- Job: takes the drive from a small motor to the first gear of a toy car's wheel drive, reducing 3:1.
- Datum: the motor's front face, distances outward along its shaft.
- Motor: shaft 1.0 mm, ending at 3.8 mm, with a flat (0.8 mm across) from 1.2 mm to the tip. A 4 mm pilot boss ends at 0.8 mm.
- Mating wheel: nylon, 27 teeth, module 0.3, 20°, profile shift −0.4. Its axis is 5.4 mm away, and its teeth lie from 1.7 to 3.0 mm.
- A fixed stub, 1.6 mm across, faces the shaft's tip at 4.1 mm.
- Load: 12,000 rpm running; 0.54 mN·m at the motor's current limit, in both directions.
- Greased, indoors. 400,000 a year.

A 3:1 step onto 27 teeth fixes nine teeth. So few would be thin at the root, so they are shifted out by 0.4, which also matches the wheel's −0.4 and keeps the 5.4 mm centres.

I mould it in nylon. The bore is 0.03 mm under the shaft, a stretch of about 3 % that nylon bears, and its flat carries the torque. A short cone at the motor end finds the shaft. Between bore and tooth root 0.56 mm of wall remains, and 0.4 mm at the cone's mouth.

The teeth run the full 2.6 mm of the shaft's flat, so they overlap the wheel at both ends. Tooth force is 0.54 / 1.35 = 0.4 N. At a tooth's tip that bends the root with about 6 MPa over the wheel's 1.3 mm face. Nylon on nylon is not the best pair for wear, so this mesh depends on the grease.

The part in build123d (millimetres):

```python
"""Pinion. Z runs outward along the motor's shaft from the motor's middle, so the motor's front face is at z = 7.5."""

import math
from build123d import *

DRAFT = 0.7
FAR = 60  # length of a cut through everything
FINE = 0.3
SHIFT = 0.4
BACKLASH = 0.05
MOTOR_TEETH = 9
FIRST_WHEEL = 27
MOTOR_L = 15
MOTOR_SHAFT_D = 1
MOTOR_SHAFT_L = 3.8
MOTOR_FLAT = 0.8
PINION_PRESS = 0.03
PINION_FROM = 8.7
LEAD_IN = 0.4


def polar(r, degrees):
    return r * math.cos(math.radians(degrees)), r * math.sin(math.radians(degrees))


def post(at, d, z0, z1, draft=DRAFT):
    """A round boss or hole, d across at z0, that widens toward z1."""
    tip = Plane((*at, z0), z_dir=(0, 0, z1 - z0))
    if not draft:
        return Solid.make_cylinder(d / 2, abs(z1 - z0), tip)
    return Solid.make_cone(d / 2, d / 2 + abs(z1 - z0) * math.tan(math.radians(draft)), abs(z1 - z0), tip)


def lead_in(at, d, mouth, floor):
    """A cone of 45 degrees that opens a hole of d toward its mouth."""
    return post(at, d, floor, mouth, 45)


def tip_radius(module, teeth):
    return module * (teeth / 2 + (1.1 - SHIFT if teeth >= FIRST_WHEEL else 1 + SHIFT))


def toothed(module, teeth, z0, z1):
    """Involute teeth, 20 degrees; pinions are shifted out and wheels in. One tooth points along X."""
    wheel = teeth >= FIRST_WHEEL
    shift, pressure = -SHIFT if wheel else SHIFT, math.radians(20)
    pitch = module * teeth / 2
    base, root, tip = pitch * math.cos(pressure), pitch - module * (1.4 - shift), tip_radius(module, teeth)
    involute = lambda angle: math.tan(angle) - angle
    thick = module * (math.pi / 2 + 2 * shift * math.tan(pressure)) - BACKLASH * wheel
    half = lambda r: math.degrees(thick / (2 * pitch) + involute(pressure) - involute(math.acos(min(base / r, 1))))
    radii = (base, base + 0.4 * (tip - base), tip)
    with BuildPart() as p:
        with BuildSketch(Plane.XY.offset(z0)):
            with BuildLine():
                for k in range(teeth):
                    mid, following = 360 * k / teeth, 360 * (k + 1) / teeth
                    Line(polar(root, mid - half(root)), polar(base, mid - half(base)))
                    ThreePointArc([polar(r, mid - half(r)) for r in radii])
                    Line(polar(tip, mid - half(tip)), polar(tip, mid + half(tip)))
                    ThreePointArc([polar(r, mid + half(r)) for r in radii[::-1]])
                    Polyline(polar(base, mid + half(base)), polar(root, mid + half(root)), polar(root, following - half(root)))
            make_face()
        extrude(amount=z1 - z0)
    return p.part


with BuildPart() as p:
    add(toothed(FINE, MOTOR_TEETH, PINION_FROM, MOTOR_L / 2 + MOTOR_SHAFT_L))
    with BuildSketch():
        Circle((MOTOR_SHAFT_D - PINION_PRESS) / 2)
        with Locations((MOTOR_FLAT - MOTOR_SHAFT_D / 2 - PINION_PRESS / 2, 0)):
            Rectangle(1, 2, align=(Align.MIN, Align.CENTER), mode=Mode.SUBTRACT)
    extrude(amount=FAR, mode=Mode.SUBTRACT)
    add(lead_in((0, 0), MOTOR_SHAFT_D / 2, PINION_FROM, PINION_FROM + LEAD_IN), mode=Mode.SUBTRACT)

result = p.part
```
